We need the sliding tray that carries a robot's battery out through a side door. 150 a year.

Datum: the tray's middle when shut, on the bay floor. The pack is 300 × 160 × 95 mm and 6 kg, long side along the travel. A strap crosses it 75 mm toward the door and needs M4 studs 91 mm either side of the centreline. Two fixed guides, 376 mm long and centred, stand 205 mm apart inside; their lips reach in to 172 mm apart, 25.5 mm above the floor. A panel 152 mm behind the middle stops the tray when shut. After 260 mm of travel two 7.1 mm pegs must stop it: they hang from the lips 113 mm toward the door, 94 mm off centre, down to 17 mm above the floor.

The door leans out 15 degrees. At 15.5 mm height its inner face is 220 mm from the middle and carries a 5 mm foam pad, which should hold the tray shut. A hand must be able to pull it. Dry and dusty.

The tray slides on its own floor, so paint would wear off. I use 1.5 mm galvanised sheet, laser-cut and folded, and leave it bare.

The pan is 204 mm wide, 0.5 mm short of each guide, and 304 mm long, which gives the pack 0.5 mm at each end. The side walls are 25 mm high and run 0.5 mm under the guides' lips, so the drawn tray can't tip. The rear wall has the same height and meets the pegs at full travel. The front is only 16 mm high, which puts the grip level with the door's foam pad.

From the front wall the sheet runs on about 63 mm toward the door, with a 100 × 30 mm slot for the fingers. It then folds down 11 mm at the door's angle and presses the foam to 3.5 mm. Two 4 mm holes take the strap's studs. Two 7.1 mm holes near the rear take clinched posts that keep the pack from shifting sideways.

The laser leaves sharp edges, which can cut the hand that pulls the tray. So the finger slot and the outline are broken by 0.3 mm on both faces of the flat blank, before it is folded. The four round holes stay sharp, because the clinched studs and posts need the metal at their rims.

The model, in CadQuery:

```python
"""Battery tray. The drawer: a pan whose low front wall runs on into a grip, and from there down along the door."""

from math import cos, radians, tan
import cadquery as cq

BAY_SHEET = 1.5
BAY_RADIUS = 1.5
EDGE = 0.3  # the break on cut edges
BAY_Z = 130
DOOR_FOOT_X = 217
DOOR_LEAN = 15
DOOR_FOOT_Z = BAY_Z - BAY_SHEET
BATTERY, BATTERY_PLAY, FLOOR_Z = (300, 160, 95), 0.5, BAY_Z + BAY_SHEET
TRAY_HALF, TRAY_WALL, TRAY_FRONT, TRAY_LIP, TRAY_GRIP = 102, 25, 16, 11, (30, 100)
TRAY_END = BATTERY[0] / 2 + BATTERY_PLAY + BAY_SHEET
PAD = (25, 50, 5)
PAD_SQUEEZE = 1.5
STRAP_X = -75
STRAP_STUD_Y = 91
PEG_D = 7.1
LOCATOR_X = 130


def door_x(z):
    return DOOR_FOOT_X + (z - DOOR_FOOT_Z) * tan(radians(DOOR_LEAN))


STRAP_STUDS, LOCATORS = ([(x, y), (x, -y)] for x, y in ((STRAP_X, STRAP_STUD_Y), (LOCATOR_X, (BATTERY[1] + PEG_D) / 2 + BATTERY_PLAY)))


def folded(line, thickness, radius):
    """The section of a folded sheet: one face follows the line, and the metal lies to its left."""
    line = [cq.Vector(x, y, 0) for x, y in line]
    ways = [(b - a).normalized() for a, b in zip(line, line[1:])]
    lefts = [cq.Vector(-w.y, w.x, 0) for w in ways]
    pairs = list(zip([lefts[0], *lefts], [*lefts, lefts[-1]]))
    other = [p + (a + b) * (thickness / (1 + a.dot(b))) for p, (a, b) in zip(line, pairs)]
    section = cq.Sketch().polygon([(p.x, p.y) for p in [*line, *other[::-1], line[0]]])
    for p, q, (a, b) in list(zip(line, other, pairs))[1:-1]:
        outside, inside = (p, q) if a.cross(b).z > 0 else (q, p)
        for corner, r in ((inside, radius), (outside, radius + thickness)):
            section = section.reset().vertices(cq.selectors.NearestToPointSelector(corner.toTuple())).fillet(r)
    return section.reset()


relief, grip_z = BAY_SHEET + BAY_RADIUS + 1.5, TRAY_FRONT - BAY_SHEET
lip = [((2 * BAY_SHEET + PAD[2] - PAD_SQUEEZE) / cos(radians(DOOR_LEAN)) - door_x(FLOOR_Z + z), z) for z in (grip_z - TRAY_LIP, grip_z)]
grip_x = (lip[1][0] - TRAY_END) / 2


def is_cut_edge(edge):
    """The outline and the openings of the tray, on both faces of the sheet."""
    c = edge.Center()
    if abs(edge.Length() - BAY_SHEET) < 0.01:
        return False
    return (
        abs(abs(c.x) - (TRAY_END - relief)) < 0.001  # ends of the side walls
        or abs(abs(c.y) - (TRAY_HALF - relief)) < 0.001  # ends of the front and back
        or c.z > TRAY_WALL - 0.001  # tops of the walls
        or (c.x < lip[0][0] + 0.001 and c.z < lip[0][1] + 0.001)  # foot of the lip
        or abs(c.x - grip_x) < TRAY_GRIP[0] / 2 + 0.001 and c.z > grip_z - 0.001  # grip opening
    )


sides = (
    cq.Workplane("YZ")
    .placeSketch(folded([(-TRAY_HALF, TRAY_WALL), (-TRAY_HALF, 0), (TRAY_HALF, 0), (TRAY_HALF, TRAY_WALL)], BAY_SHEET, BAY_RADIUS))
    .extrude(TRAY_END - relief, both=True)
)
front_and_back = (
    cq.Workplane("XZ")
    .placeSketch(folded([*lip, (-TRAY_END, grip_z), (-TRAY_END, 0), (TRAY_END, 0), (TRAY_END, TRAY_WALL)], BAY_SHEET, BAY_RADIUS))
    .extrude(TRAY_HALF - relief, both=True)
)
grip = cq.Workplane("XY", origin=(grip_x, 0, grip_z)).slot2D(*TRAY_GRIP[::-1], 90).extrude(BAY_SHEET)

tray = sides.union(front_and_back).cut(grip)
tray = tray.newObject([e for e in tray.edges().vals() if is_cut_edge(e)]).chamfer(EDGE)  # broken on the flat blank; the holes for clinched parts follow, and stay sharp
for points, diameter in ((STRAP_STUDS, 4), (LOCATORS, PEG_D)):
    tray = tray.cut(cq.Workplane("XY").pushPoints(points).circle(diameter / 2).extrude(BAY_SHEET))

result = tray
```
